Between the worm and the last gear of a robot vacuum's wheel drive, one rotating part must take the worm's motion and pass it on, for a total reduction of 90. Its datum is its own axis where the worm's axis crosses at 12.6 mm: the brass worm has one right-handed start, module 0.6, pitch diameter 7.2 mm and a lead angle of 4.8 degrees, while the acetal output gear has 36 teeth of module 0.8 with a profile shift of -0.3, lies at z 4.8 to 9.6 and turns 19.2 mm away. It runs in grease at 200 rpm on a fixed 3 mm steel pin, between 6.4 mm bosses at z -3.2 and z 10.2, within a radius of 10.4 mm, and carries up to 0.1 N m; 100,000 are needed a year.

At 12.6 mm from a 7.2 mm worm, module 0.6 gives 30 teeth. The output stage must then supply 3:1, so its pinion has 12 teeth. Nylon runs well against both brass and acetal, and it lets wheel and pinion be one moulding.

The worm wheel is 4 mm wide, with a right-hand helix of 4.8 degrees to match the worm. The mould pulls straight, so the rim is moulded plain and its teeth are hobbed. The pinion's straight teeth come from the mould. With 12 teeth they would be undercut, so they are shifted by +0.3; (17 - 12) / 17 asks for 0.29. At 0.1 N m they carry 21 N over 4.8 mm, about 18 MPa at the root.

The bore is 3.15 mm, and the hub ends at z -3 and 10, which leaves 0.2 mm at each boss. A recess thins the web to 2 mm so that the rim shrinks evenly. Three pads on the web take the gates, outside the boss, where their stubs rub on nothing.

The part in build123d (millimetres):

```python
"""Compound gear. A right-handed helical worm wheel, hobbed in the moulded rim, and the pinion of the last stage."""

from math import acos, cos, degrees, pi, radians, sin, tan
from build123d import *

RIB_DRAFT = 0.6
GEAR_PIN_PLAY = 3.15
MODULE, WORM_WHEEL_TEETH, BACKLASH = 0.6, 30, 0.07
GATE_PAD_D = 2.2
COMPOUND_GATE_R = 4.8
FINAL_MODULE = 0.8
PINION_TEETH = 12
FINAL_SHIFT = 0.3
WORM_D = 7.2
WORM_WHEEL_LEAD = pi * WORM_WHEEL_TEETH * WORM_D  # its helix matches the worm's lead angle of 4.8 degrees
WORM_WHEEL_HALF = 2


def polar(r, angle):
    return r * cos(radians(angle)), r * sin(radians(angle))


def outline(points, r=0, grow=0):
    with BuildSketch() as s:
        with BuildLine():
            Polyline(*points, close=True)
        make_face()
        if grow:
            offset(amount=grow, kind=Kind.INTERSECTION)
        if r:
            fillet(s.vertices(), r)
    return s.sketch


def post(at, d, z0, z1, draft=RIB_DRAFT):
    """A boss or a core pin: d across at z0, drafted toward z1."""
    high = abs(z1 - z0)
    tip = d / 2 - high * tan(radians(draft))
    radii = (d / 2, tip) if z1 > z0 else (tip, d / 2)
    return Pos(*at, min(z0, z1)) * (Solid.make_cone(*radii, high) if draft else Solid.make_cylinder(d / 2, high))


def bore(at, d, z0, z1, lead=0.3, draft=0):
    """A hole with a lead-in chamfer at its mouth, z0."""
    way = 1 if z1 > z0 else -1
    tip = d / 2 - abs(z1 - z0) * tan(radians(draft))
    return Pos(*at) * turned([(0, z0), (d / 2 + lead, z0), (d / 2, z0 + way * lead), (tip, z1), (0, z1)])


def turned(points, angles=(0, 360), rounds=()):
    """A profile (r, z) turned about Z. rounds: (corner, radius)."""
    with BuildPart() as p:
        with BuildSketch(Plane.XZ) as s:
            add(outline(points))
            for corner, radius in rounds:
                fillet(s.vertices().sort_by_distance((*corner, 0))[0], radius)
        revolve(axis=Axis.Z, revolution_arc=angles[1] - angles[0])
    return Rot(0, 0, angles[0]) * p.part


def cut(shapes):
    add(shapes, mode=Mode.SUBTRACT)


def gear_outline(module, teeth, shift=0, backlash=BACKLASH):
    """Involute teeth of 20 degrees, one of them centred on +X."""
    pitch = module * teeth / 2
    base, tip, root = pitch * cos(radians(20)), pitch + module * (1 + shift), pitch - module * (1.25 - shift)
    involute = lambda r: tan(a := acos(min(base / r, 1))) - a
    half = lambda r: degrees((module * (pi / 2 + 2 * shift * tan(radians(20))) - backlash) / (2 * pitch) + involute(pitch) - involute(r))
    radii = (root, (max(root, base) + tip) / 2 - 0.15 * module, tip)
    edges = []
    for k in range(teeth):
        at = 360 * k / teeth
        rise, fall = ([polar(r, at + side * half(r)) for r in radii] for side in (-1, 1))
        edges += [Edge.make_three_point_arc(*rise), Edge.make_line(rise[2], fall[2]), Edge.make_three_point_arc(*fall[::-1]),
                  Edge.make_line(fall[0], polar(root, at + 360 / teeth - half(root)))]
    return Face(Wire(edges))


def gate_pads(r):
    return [polar(r, 120 * k) for k in range(3)]


twist = 360 * 2 * WORM_WHEEL_HALF / WORM_WHEEL_LEAD
with BuildPart() as gear:
    teeth = Location((0, 0, -WORM_WHEEL_HALF), -twist / 2) * gear_outline(MODULE, WORM_WHEEL_TEETH)
    add(Solid.extrude_linear_with_rotation(teeth, (0, 0, -WORM_WHEEL_HALF), (0, 0, 2 * WORM_WHEEL_HALF), twist))
    cut(turned([(2.8, -2.1), (2.8, 0), (6.6, 0), (6.65, -2.1)]))
    extrude(Pos(0, 0, WORM_WHEEL_HALF) * gear_outline(FINAL_MODULE, PINION_TEETH, FINAL_SHIFT, 0.1), 10 - WORM_WHEEL_HALF, dir=(0, 0, 1))
    add(post((0, 0), 5.6, 0.5, -3, 0))
    add([post(at, GATE_PAD_D, 0.5, -3) for at in gate_pads(COMPOUND_GATE_R)])
    cut(bore((0, 0), GEAR_PIN_PLAY, -3, 10.5))

result = gear.part
```
